A tube bender's turning platform needs a journal that hangs from the fixed bar above it and also guides the central tool pin. Measured down from the bar's top face, the bar has a 38 mm hole, 25 mm deep, with a recess 53 mm across and 2 mm deep at the top. The platform's lined bush, 38 mm bore, runs from 34.6 to 54.6 mm. Below it a loose collar must hang on a 38 mm round-wire snap ring centred at 60.4 mm, and a removable die passes 71 mm down. The pin is 25.2 mm across, lifts out by hand, and presses sideways with about 5 kN with the supplied tools. It runs dry, and 500 are needed a year.

One turned piece can do all three jobs: sit in the bar, carry the platform and guide the pin. I choose free-cutting brass, which turns quickly and will not rust onto a steel pin that is lifted out by hand.

Seat, journal and bore are turned in one chucking, so they share one axis. The seat is 38.08 mm for a press fit. The journal below it is 37.95 mm, to run in the lined bush, and the bore is 25.4 mm. A flange 51 mm across and 2 mm thick stops the bush in its recess and finishes flush.

The bush is 64.4 mm long. That leaves 4 mm beyond the middle of the snap-ring groove, and over 6 mm above the die. With all 5 kN at the tip, the overhang of 39 mm sees about 45 N/mm² where it leaves the bar. The lower edge has a long chamfer to lead it in.

The part in FreeCAD (millimetres):

```python
"""Top bush. Pressed into the frame; the hook platform turns on it, above the collar."""

import FreeCAD as App
import Part
from FreeCAD import Vector

BAR = 25
PLATE = 12
RUN_FIT = 0.1
CLOSE_FIT = 0.05
PRESS_FIT = 0.08
EDGE = 0.5
WHEEL_RING = 5
THIN_RING = 3
COLLAR = 6
WHEEL_PLAY, HUB_PLAY = 0.6, 1  # end play; over thick plate the upper rings are faced to suit
POST_H, FRAME_POST_H = 132, 115
Z_LOWER_BAR = 803
Z_LOWER_ROCKER = Z_LOWER_BAR + BAR + THIN_RING
Z_WHEEL = Z_LOWER_ROCKER + PLATE + WHEEL_RING
Z_TABLE = Z_WHEEL + PLATE
Z_UPPER_ROCKER = Z_TABLE + WHEEL_RING + WHEEL_PLAY
Z_UPPER_BAR = Z_UPPER_ROCKER + PLATE + THIN_RING + HUB_PLAY
Z_BED = Z_UPPER_BAR + BAR
Z_PLATFORM = Z_TABLE + POST_H
Z_COLLAR = Z_PLATFORM - HUB_PLAY - COLLAR
Z_TOP_BAR = Z_BED + FRAME_POST_H
Z_TOP = Z_TOP_BAR + BAR
CENTRE_D = 25.4
SLEEVE_D = 38
LEAD_IN = 1.5
JOURNAL_D = SLEEVE_D - CLOSE_FIT
TOP_FLANGE = (51, 2)
COLLAR_RECESS, COLLAR_RING = (46, 2.5), 4  # room for the snap ring, and its distance from the end of the bush
Z_COLLAR_RING = Z_COLLAR + COLLAR_RECESS[1] / 2
TOP_BUSH_L = Z_TOP - Z_COLLAR_RING + COLLAR_RING


def ring_wire(d):
    """The wire of a DIN 7993 A snap ring."""
    return 1.6 if d < 20 else 2 if d <= 30 else 2.5


def ring_groove(d, z):
    groove = Part.makeTorus(round(d) / 2 + RUN_FIT, ring_wire(d) / 2 + RUN_FIT)
    return groove.translated(Vector(0, 0, z))


# half section, radius along x
profile = [
    (CENTRE_D / 2, 0),
    (TOP_FLANGE[0] / 2, 0),
    (TOP_FLANGE[0] / 2, -TOP_FLANGE[1]),
    ((SLEEVE_D + PRESS_FIT) / 2, -TOP_FLANGE[1]),
    ((SLEEVE_D + PRESS_FIT) / 2, -BAR),
    (JOURNAL_D / 2, -BAR),
    (JOURNAL_D / 2, LEAD_IN - TOP_BUSH_L),
    (JOURNAL_D / 2 - EDGE, -TOP_BUSH_L),
    (CENTRE_D / 2, -TOP_BUSH_L),
]
points = [Vector(r, 0, z) for r, z in profile]
section = Part.Face(Part.makePolygon(points + points[:1]))
bush = section.revolve(Vector(0, 0, 0), Vector(0, 0, 1), 360)
bush = bush.cut(ring_groove(SLEEVE_D, COLLAR_RING - TOP_BUSH_L))

result = bush
Part.show(result)
```
